In a toy's gear train this gear takes the drive from one pinion and hands it to two wheels, while it idles on a faster shaft. Heights z run along its own axis, from the face of the bearing plate below; mm.

- Shaft: steel, Ø2, greased, about 3,000 rpm; the gear does 290 rpm the same way.
- Room along the shaft: z 0 to 10.55, where a pinion fixed on the shaft begins.
- Driver: 10 teeth, axis 10.5 away, z 7.9 to 10.5. Above z 10.5 its wheel, Ø16.75, overlaps this gear.
- First output: 32 teeth, 10.5 away, z 2.4 to 7.4.
- Second output: a crown gear of 28 teeth at right angles, meeting it at z 1.1 to 2.1.
- All teeth module 0.5, 20°; pinions shifted +0.25, wheels −0.25.
- Worst torque: 0.106 N·m, when a child twists the output.
- 300,000 a year.

The centre distance settles the teeth: 42 in each spur pair, so 32 face the driver and 10 face the output. I mould wheel and pinion as one piece in acetal, which runs well on steel and against its own kind when greased.

The pinion is 8 mm long, because crown gear and output wheel mesh with it one above the other. The wheel is 2 mm thick. At 0.106 N·m the wheel's teeth carry 13 N, or 6.6 N per mm of width. The pinion's carry 42 N over the 5 mm output wheel, or 8.5 N per mm, so the pinion's teeth are loaded 28% harder.

The bore is 2.12 mm and runs the full 10.3 mm, which keeps the gear upright. That length leaves 0.25 mm of end play. A hub 3.8 mm across and 0.3 mm high takes the thrust, so the wheel's face stays clear of the wheel turning above it. The moulding gate lies in a well 0.5 mm deep, where its stub touches nothing. Each tooth root is a full round against cracking.

CAD program (CadQuery, mm):

```python
"""Long gear. Here z 0 is the wheel's lower face, 8 above the bearing plate on which the pinion stands."""

import math
import cadquery as cq

BOTH = (-1, 1)
MODULE = 0.5
PINION = 10
WHEEL = 32
PRESSURE, SHIFT, DEDENDUM, BACKLASH = 20, 0.25, 1.15, 0.04
SHAFT_D = 2
RUN = 0.12
WHEEL_T = 2
LONG_PINION = 8
LONG_HUB_LONG = 0.3
THRUST_D = 3.8
GATE_R = 4.8
GATE_WELL_D = 2.6
GATE_SINK = 0.5


def tan(degrees):
    return math.tan(math.radians(degrees))


def polar(r, degrees):
    return r * math.cos(math.radians(degrees)), r * math.sin(math.radians(degrees))


def involute(degrees):
    return tan(degrees) - math.radians(degrees)


def tooth_form(teeth):
    """Module, pitch radius and shift: pinions are shifted out and wheels in."""
    return MODULE, MODULE * teeth / 2, SHIFT if teeth == PINION else -SHIFT


def half_tooth(teeth, r):
    """Half the angle that a tooth takes at radius r."""
    module, pitch, shift = tooth_form(teeth)
    base = pitch * math.cos(math.radians(PRESSURE))
    thick = module * (math.pi / 2 + 2 * shift * tan(PRESSURE)) - BACKLASH
    return math.degrees(thick / (2 * pitch) + involute(PRESSURE) - involute(math.degrees(math.acos(min(base / r, 1)))))


def toothed(teeth):
    """The outline of a spur gear, with a tooth on +x and a full round in each root."""
    module, pitch, shift = tooth_form(teeth)
    root, tip = pitch + module * (shift - DEDENDUM), pitch + module * (shift + 1)
    start, step = max(pitch * math.cos(math.radians(PRESSURE)), root + 0.45 * module), 360 / teeth
    outline = cq.Workplane("XY").moveTo(*polar(start, -half_tooth(teeth, start)))
    for k in range(teeth):
        up, down = ([polar(r, k * step + s * half_tooth(teeth, r)) for r in (start, (start + tip) / 2, tip)] for s in BOTH)
        outline = (
            outline.threePointArc(up[1], up[2])
            .lineTo(*down[2])
            .threePointArc(down[1], down[0])
            .threePointArc(polar(root, (k + 0.5) * step), polar(start, (k + 1) * step - half_tooth(teeth, start)))
        )
    return outline.close()


def bore(d, z0, z1):
    """A through bore with a lead-in at each end."""
    return (
        cq.Workplane("XZ")
        .polyline([(0, z0), (d / 2 + 0.3, z0), (d / 2, z0 + 0.3), (d / 2, z1 - 0.3), (d / 2 + 0.3, z1), (0, z1)])
        .close()
        .revolve(360, (0, 0, 0), (0, 1, 0))
    )


def gate_well(z, way, r=GATE_R):
    """Sunk from the face at z, upward (1) or downward (-1)."""
    return cq.Workplane(
        obj=cq.Solid.makeCone(
            GATE_WELL_D / 2, GATE_WELL_D / 2 - 0.2, GATE_SINK, cq.Vector(r, 0, z), cq.Vector(0, 0, way)
        )
    )


thick = WHEEL_T
long = LONG_PINION
d = SHAFT_D + RUN
hub = LONG_HUB_LONG

result = (
    toothed(WHEEL)
    .extrude(thick)
    .union(toothed(PINION).extrude(-long))
    .union(cq.Workplane("XY").circle(THRUST_D / 2).extrude(thick + hub))
    .cut(bore(d, -long, thick + hub))
    .cut(gate_well(thick, -1))
)
```
